A robot's wrist motor gets its wires through a 43 mm hole on the wrist's tilt axis. Outside the forearm's flat side they make a wide, free bend and run back into the forearm, and this part covers them. From the tilt axis and that flat side: the side is rounded to a 48 mm radius about the axis and widens to ±56 mm at 153 mm behind it. M3 threads lie 132 mm behind the axis at ±49 mm, and 44 mm behind it at ±44.5 mm. The wires go back in through a window in the side, from 48 to 142 mm behind the axis and ±39 mm wide, which the cover must close in. The 5.8 mm bundle rises until its centre is 22 mm off the side, about 50 mm behind the axis, and moves as the wrist tilts 120° each way; nothing may rub it. An air hose is clipped to the side 151 mm behind the axis. Keep out dust and splashes. 200 a year.

Height comes from the moving wires. The bundle's top reaches 22 + 2.9 = 25 mm off the side. A cover 36 mm high with a 2.5 mm skin is 33.5 mm high inside, so the bend has more than 8 mm to move in.

The outline follows the forearm's side, flush with its edge, and is about 196 mm long and 112 wide. It starts 147.5 mm behind the axis, clear of the hose clip's post. From a low front of about 6 mm the top slants up to full height.

The rim stands 1 mm off the side for a 1.5 mm sponge strip. The feet of the four screw bosses bear on the metal, so they set the squeeze, however hard the screws are tightened.

I have it printed in PA12 powder and painted. At 200 a year that saves a mould for a deep shell with inner bosses.

The side walls lean in by only 1°, since a print needs no slope to leave a mould. Beside the deep holes for the two screws nearest the axis, the wall is 2.9 mm thick at the screw's seat and still 2.4 mm at 32 mm off the side, where the top edge begins to round. At 5° it would thin from 2.3 mm to nothing over that height, and print as a ragged, sharp edge.

The part in CadQuery (millimetres):

```python
"""Far wrist cover. Z = 0 lies on the forearm's flat side; the tilt axis stands at X = 400, Y = 0, and "behind" it is toward -X."""

import math
import cadquery as cq

FOREARM = 400  # from X = 0 to the tilt axis
THIN_SKIN = 2.5
STRIP = 1
M3_CLEAR = 3.4
M3_SINK = 6.5
FORK_START = 245
FORK_H = 116
FORK_TIP_R = 50
WRIST_COVER_START = 252.5
WRIST_COVER_CREASE = 297
WRIST_COVER_LIP = 5
WRIST_COVER_SEAT = 6
WRIST_COVER_SCREWS = [(x, s * z) for x, z in ((268, 49), (356, 44.5)) for s in (-1, 1)]
FAR_WRIST_COVER_H = 36  # room for the wide bend of the wrist motor's wires


def discs(d, places, start, end):
    return cq.Workplane("XY", origin=(0, 0, start)).pushPoints(places).circle(d / 2).extrude(end - start)


def sealed_cover(outer, inner, places, boss, seat_h):
    """Its rim stands off for a sponge strip. It bears on the feet of its bosses, which set the squeeze."""
    room = inner.cut(discs(boss, places, -5, 60))
    above_strip = cq.Workplane("XY", origin=(FOREARM, 0, STRIP)).box(1000, 300, 60, centered=(True, True, False))
    return (
        outer.intersect(above_strip)
        .cut(room)
        .union(discs(M3_SINK, places, 0, STRIP))
        # Clearance holes and counterbores for the screws
        .cut(discs(M3_CLEAR, places, -1, 2 * seat_h + 1))
        .cut(discs(M3_SINK, places, seat_h, seat_h + 60))
    )


def fork_outline(inset, start, level):
    """Side view of the forearm: it tapers to a disc round the tilt axis."""
    reach_x, reach_y = FORK_START - FOREARM, FORK_H / 2
    out = math.atan2(reach_y, reach_x) - math.acos(FORK_TIP_R / math.hypot(reach_x, reach_y))
    radius = FORK_TIP_R - inset
    touch_x, touch_y = FOREARM + radius * math.cos(out), radius * math.sin(out)
    high = touch_y + (touch_x - start) / math.tan(out)
    return (
        cq.Workplane("XY", origin=(0, 0, level))
        .moveTo(touch_x, touch_y)
        .lineTo(start, high)
        .lineTo(start, -high)
        .lineTo(touch_x, -touch_y)
        .threePointArc((FOREARM + radius, 0), (touch_x, touch_y))
        .close()
    )


def wrist_cover_body(high, inset):
    top, lip = high - inset, WRIST_COVER_LIP - inset
    profile = (
        cq.Workplane("XZ")
        .polyline([(WRIST_COVER_START - 1, -5), (2 * FOREARM, -5), (2 * FOREARM, top), (WRIST_COVER_CREASE, top), (WRIST_COVER_START - 1, lip)])
        .close()
        .extrude(FORK_H, both=True)
    )
    return (
        fork_outline(1.5 + inset, WRIST_COVER_START + inset, -3)
        .extrude(top + 4, taper=1)  # more lean would thin the wall beside the deep screw holes
        .intersect(profile)
        .edges()
        .filter(lambda e: e.BoundingBox().zmin > 0 and (abs(e.Center().y) > 5 or e.Center().x > FOREARM))
        .fillet(4 - inset)
    )


result = sealed_cover(
    wrist_cover_body(FAR_WRIST_COVER_H, 0),
    wrist_cover_body(FAR_WRIST_COVER_H, THIN_SKIN),
    WRIST_COVER_SCREWS, 11, WRIST_COVER_SEAT,
)
```
